The cap of an egg-shaped toy drone closes the hinges of its four folding arms and lets the charging lead in. It must come off for repairs.

Axis z, rear towards +y; mm:

- Outside: top of an ellipsoid, radius 26.5, half length 31.5, centre z = 33, from z = 55.8 upward.
- Shell below: catching ribs on x and y, 5 wide overall, inner face at radius 16.6, underside z = 49.6.
- Hinge pins, 1.5 × 14, lie across the 45° directions at radius 15.2, z = 55, in cradles open at the top. Opening arms lift the cap with about 14 N, an estimate.
- Arms 9 wide turn outward through 90°. Folded, their inward tails reach radius 9.8 and z = 59.
- Charging socket: 5.9 × 4.5, centred at y = 11.6, top z = 57, keyway towards the axis.
- Quantity: 50,000 a year.

Without this piece the hinge pins could rise out of their cradles. Two keepers at each arm end at z = 55.8, only 0.05 mm above the pin.

Four clips, 5 mm wide and about 1.1 mm thick just above the barb, reach down to the ribs. Their barbs overlap by 0.6 mm and catch at only 15° from square, so the opening arms do not cam them out. The price is that fingers cannot pull the cap off; a blade in the 4.6 × 0.9 mm notch at the rear lifts it.

Each arm gets a notch shaped to the path of its root and the back of the open arm. The charging well is an 8.2 × 6.8 mm octagon with its floor level with the socket's top, and the opening has a notch for the keyway.

It is ABS, injection moulded along z with a 0.9 mm skin. Four slides form the barbs.

The model, in build123d:

```python
"""Crown."""

import functools
import math
from build123d import *

EGG_R, EGG_HALF = 26.5, 31.5  # radius and half length
SEAM_Z = 33  # widest line, where the shells meet
CROWN_Z = 55.8  # seam under the crown
SKIN, WALL, RIB = 0.9, 1.0, 0.9  # of the shells, of the small mouldings, and of ribs
DRAFT = 0.6  # degrees
LEAN = math.tan(math.radians(DRAFT))
ARM_ANGLES = (45, 135, 225, 315)
SLOT_W = 9.4  # at the seam; the draft widens it towards both ends
LEDGE_R, LEDGE_Z, CLIP_TIP, CLIP_W, CLIP_T = 16.6, 49.6, 48.2, 5, 1.1  # four clips of the crown
CLIP_BARB, CLIP_ANGLE, CLIP_PLAY = 0.6, 15, 0.04  # it catches nearly square, to keep the hinge pins in; a blade in the notch lifts the crown
CLIP_RISE = CLIP_BARB * math.tan(math.radians(CLIP_ANGLE))
PRY_W, PRY_H = 4.6, 0.9  # notch in the crown's rim
HINGE_X, HINGE_Z, OPEN = 15.2, 55, 90  # middle of a hinge pin, and degrees through which an arm opens
TAIL_END = 9.8
TAIL_SWEEP, CROWN_RELIEF = 3.4, 8  # room under the crown's lip, and degrees by which the lip stands off the open arm
KEEPER_X = 13.4
BOARD_T = 0.8
POWER_Z = 50.2
POWER_TOP = POWER_Z + BOARD_T
SOCKET_Y = 11.6
SOCKET_W = 5.9
SOCKET_D = 4.5
SOCKET_H = 6
PORT_W, PORT_D, PORT_CHAMFER, PORT_KEY = 8.2, 6.8, 1.9, 1.8
FAR = 40  # beyond the egg


@functools.cache
def egg(inset=0.0):
    with BuildPart() as body:
        with BuildSketch(Plane.XZ.rotated((0, 0, ARM_ANGLES[0]))):
            with BuildLine():  # half an ellipse
                reach, low, high = 2 * (EGG_R - inset), SEAM_Z - EGG_HALF + inset, SEAM_Z + EGG_HALF - inset
                Bezier((0, low), (reach, low), (reach, high), (0, high), weights=(3, 1, 1, 3))
                Line((0, low), (0, high))
            make_face()
        revolve(axis=Axis.Z)
    return body.part


def slab(z0, z1):
    return Solid.make_box(2 * FAR, 2 * FAR, z1 - z0, Plane((-FAR, -FAR, z0)))


def block(x0, x1, y0, y1, z0, z1):
    return Solid.make_box(x1 - x0, y1 - y0, z1 - z0, Plane((x0, y0, z0)))


def drafted(outline, top, foot):
    """A wall or plug that has this outline at the height top and widens by the draft towards the height foot."""
    with BuildPart() as body:
        with BuildSketch(Plane.XY.offset(foot)) as root:
            Polygon(*outline, align=None)
            offset(amount=abs(top - foot) * LEAN, kind=Kind.INTERSECTION)
        extrude(root.sketch, amount=abs(top - foot), dir=(0, 0, 1 if top > foot else -1), taper=DRAFT)
    return body.part


def box_outline(x0, x1, y0, y1):
    return [(x0, y0), (x1, y0), (x1, y1), (x0, y1)]


def across(outline, width):
    """An (x, z) outline drawn out to both sides of the arm's middle plane."""
    with BuildPart() as body:
        with BuildSketch(Plane.XZ):
            Polygon(*outline, align=None)
        extrude(amount=width / 2, both=True)
    return body.part


def at_arms(shape):
    return [shape.rotate(Axis.Z, angle) for angle in ARM_ANGLES]


def at_petals(shape):
    return [shape.rotate(Axis.Z, angle - ARM_ANGLES[0]) for angle in ARM_ANGLES]


def slot_half(z):
    return SLOT_W / 2 + abs(z - SEAM_Z) * LEAN


def crown_notch():
    """Room for the back of the open arm, and for its root as it turns."""
    hinge = Axis((HINGE_X, 0, HINGE_Z), (0, -1, 0))
    half = slot_half(CROWN_Z)
    with BuildPart() as notch:
        with BuildSketch(Plane((HINGE_X, 0, HINGE_Z), x_dir=(0, 1, 0), z_dir=(1, 0, 0))):
            with BuildLine():
                side = ThreePointArc((-half - 1, TAIL_SWEEP - 0.7), (0, TAIL_SWEEP), (half + 1, TAIL_SWEEP - 0.7))
                Polyline(side @ 1, (half + 1, 0), (-half - 1, 0), side @ 0)
            make_face()
        revolve(axis=hinge, revolution_arc=90)
        add(egg().rotate(hinge, OPEN + CROWN_RELIEF))
        add(block(TAIL_END, FAR, -half, half, CROWN_Z - 0.5, CROWN_Z + 6), mode=Mode.INTERSECT)
    return notch.part


def port_outline(grow=0.0):
    x, y, c = PORT_W / 2 + grow, PORT_D / 2 + grow, PORT_CHAMFER + 0.6 * grow
    return [(u, SOCKET_Y + v) for u, v in ((x, c - y), (x, y - c), (x - c, y), (c - x, y), (-x, y - c), (-x, c - y), (c - x, -y), (x - c, -y))]


top = SEAM_Z + EGG_HALF
port_floor = POWER_TOP + SOCKET_H
face, catch = LEDGE_R - 0.05, LEDGE_Z - CLIP_PLAY
clip = [(face - CLIP_T, CLIP_TIP), (face - 0.1, CLIP_TIP), (LEDGE_R + CLIP_BARB, catch - 0.3), (LEDGE_R + CLIP_BARB, catch), (face, catch + CLIP_RISE + 0.01),
        (face + 0.1, CROWN_Z), (FAR, CROWN_Z), (FAR, top), (face - CLIP_T - 0.3, top)]
keeper = slot_half(CROWN_Z) + 0.05
with BuildPart() as crown:
    for side in (1, -1):  # keepers of the hinge pins
        add(at_arms(drafted(box_outline(KEEPER_X, FAR, *sorted((side * keeper, side * (keeper + 1.4)))), CROWN_Z, top)))
    add(at_petals(across(clip, 2 * CLIP_W) & drafted(box_outline(0, FAR, -CLIP_W / 2, CLIP_W / 2), CLIP_TIP, top)))
    add(drafted(port_outline(RIB), port_floor - RIB, top))
    add(egg(WALL / 2), mode=Mode.INTERSECT)
    add((egg() - egg(SKIN)) & slab(CROWN_Z, top + 1))
    add(at_arms(crown_notch()), mode=Mode.SUBTRACT)
    add(drafted(port_outline(), port_floor, top), mode=Mode.SUBTRACT)
    with BuildSketch(Plane.XY.offset(port_floor)):  # opening for the socket, with a notch at its keyway
        with Locations((0, SOCKET_Y)):
            RectangleRounded(SOCKET_W + 0.6, SOCKET_D + 0.6, 0.6)
            Rectangle(PORT_KEY, PORT_D / 2 - 0.1, align=(Align.CENTER, Align.MAX))
    extrude(amount=-RIB - 0.1, mode=Mode.SUBTRACT)
    add(block(-PRY_W / 2, PRY_W / 2, face + 0.1, FAR, CROWN_Z, CROWN_Z + PRY_H), mode=Mode.SUBTRACT)

result = crown.part
```
